Two AA cells lie side by side in a toy's handset, facing opposite ways, and your contact joins them in series at one end. Each handset takes two: 400,000 a year.

Datum: the bay's floor, midway between the cells. The cells' axes are 7.25 mm above it and 7.45 mm to either side. One cell presents its plus pole, 5.1 mm across. The other is reached through a coil spring, 3.6 mm across inside, which will be soldered to your part.

The end wall has a slot 25.9 mm wide and 0.45 mm deep, open at the top, with lips that overlap 0.8 mm at each side. In the floor, 1.5 mm thick, there is a slit 4.0 x 0.9 mm at the datum. The door is 14.8 mm above the floor.

It carries up to 0.75 A. It must not lift out when cells are changed, and it must not corrode.

At this volume a flat strip part belongs in a progressive die. I choose brass 0.3 mm thick: it conducts and solders well, bends without cracking and slides into the 0.45 mm slot. Nickel plating keeps the contact faces from tarnishing.

The plate is 25.65 mm wide and 12 mm high, so the slot's lips hold both edges and the top stays below the door. Two pips, 0.5 mm high, stand on the cells' axes. One meets the plus pole. The other is 3.2 mm across at its foot and centres the spring for soldering.

A tab 3.6 mm wide goes down through the slit and is bent over by 60° under the floor, round an inner radius of one thickness. That locks the contact without a screw or glue. The tab has a 1.6 mm eye. At 0.75 A the drop across the plate is well under a millivolt.

The model, in OpenSCAD:

```openscad
// Bridge contact.

$fn = 96;

WALL = 1.5;
PLAY = 0.25;
SNUG = 0.1;
CELL_D = 14.3;
CELL_PITCH = 14.9;

// a pip meets a cell's plus pole, or centres a spring
CONTACT_T = 0.3;
CONTACT_W = 11;
CONTACT_H = 12;
PIP_D = 2.2;
PIP_H = 0.5;

// a contact's tab passes the bay's floor and is bent over
TAB_W = 3.6;
TAB_L = 5.5;
TAB_EYE = 3.8;
TAB_EYE_D = 1.6;
TAB_BEND = 60;
BEND_L = TAB_BEND * PI / 180 * 1.5 * CONTACT_T;

BAY_FLOOR = 1.7;
CELL_DEPTH = BAY_FLOOR + CELL_D / 2 + SNUG;

bridge = true;
eps = 0.01;

// A contact in the flat, as [x, y, corner radius]: y = 0 stands on the bay's floor, and the tab hangs under it.
function contact_outline(bridge, tab) =
    let (
        half = (CONTACT_W + (bridge ? CELL_PITCH : 0) - PLAY) / 2,
        end = tab == TAB_L ? 0.5 : 0,
        corners = [[TAB_W / 2, -tab, end], [TAB_W / 2, 0, 0.3], [half, 0, 0.8], [half, CONTACT_H, 0.5]]
    )
    concat(corners, [for (i = [3:-1:0]) [-corners[i][0], corners[i][1], corners[i][2]]]);

function pips(bridge) =
    [for (x = bridge ? [-0.5, 0.5] : [0]) [x * CELL_PITCH, CELL_DEPTH - BAY_FLOOR]];

function xy(corner) = [corner[0], corner[1]];
function unit(v) = v / norm(v);

// Rounds the square corner p, between its neighbours a and b.
function round_corner(a, p, b, r) =
    r == 0 ? [p] :
    let (u = unit(a - p), v = unit(b - p), steps = $fn / 4)
    [for (i = [0:steps]) let (t = 90 * i / steps) p + r * (u + v - v * cos(t) - u * sin(t))];

module rounded_polygon(corners) {
    n = len(corners);
    polygon([
        for (i = [0:n - 1])
            each round_corner(xy(corners[(i + n - 1) % n]), xy(corners[i]), xy(corners[(i + 1) % n]), corners[i][2])
    ]);
}

// A pip's cone, carried on below its base by eps.
module pip_cones(bridge, z) {
    for (at = pips(bridge))
        translate([at[0], at[1], z - eps])
            cylinder(r1 = PIP_D / 2 + PIP_H + eps, r2 = PIP_D / 2, h = PIP_H + eps);
}

module flat_contact(bridge, tab = TAB_L) {
    difference() {
        union() {
            linear_extrude(CONTACT_T)
                difference() {
                    rounded_polygon(contact_outline(bridge, tab));
                    translate([0, -TAB_EYE]) circle(d = TAB_EYE_D);
                }
            pip_cones(bridge, CONTACT_T);
        }
        pip_cones(bridge, 0);
    }
}

// The part of the tab beyond the bend, still in the flat.
module free_end() {
    intersection() {
        flat_contact(bridge);
        translate([-TAB_W, -TAB_L - 1, -1])
            cube([2 * TAB_W, TAB_L + 1 - WALL - BEND_L + eps, CONTACT_T + 2]);
    }
}

// Takes the tab's free end from the flat to where it lies once it is bent, round a radius of one thickness.
module bent_tab() {
    translate([0, -WALL, -CONTACT_T])
        rotate([TAB_BEND, 0, 0])
            translate([0, WALL + BEND_L, CONTACT_T])
                children();
}

module bend() {
    translate([0, -WALL, -CONTACT_T])
        rotate([0, -90, 180])
            rotate_extrude(angle = TAB_BEND)
                translate([CONTACT_T, -TAB_W / 2])
                    square([CONTACT_T, TAB_W]);
}

union() {
    flat_contact(bridge, WALL + eps);
    bend();
    bent_tab() free_end();
}
```
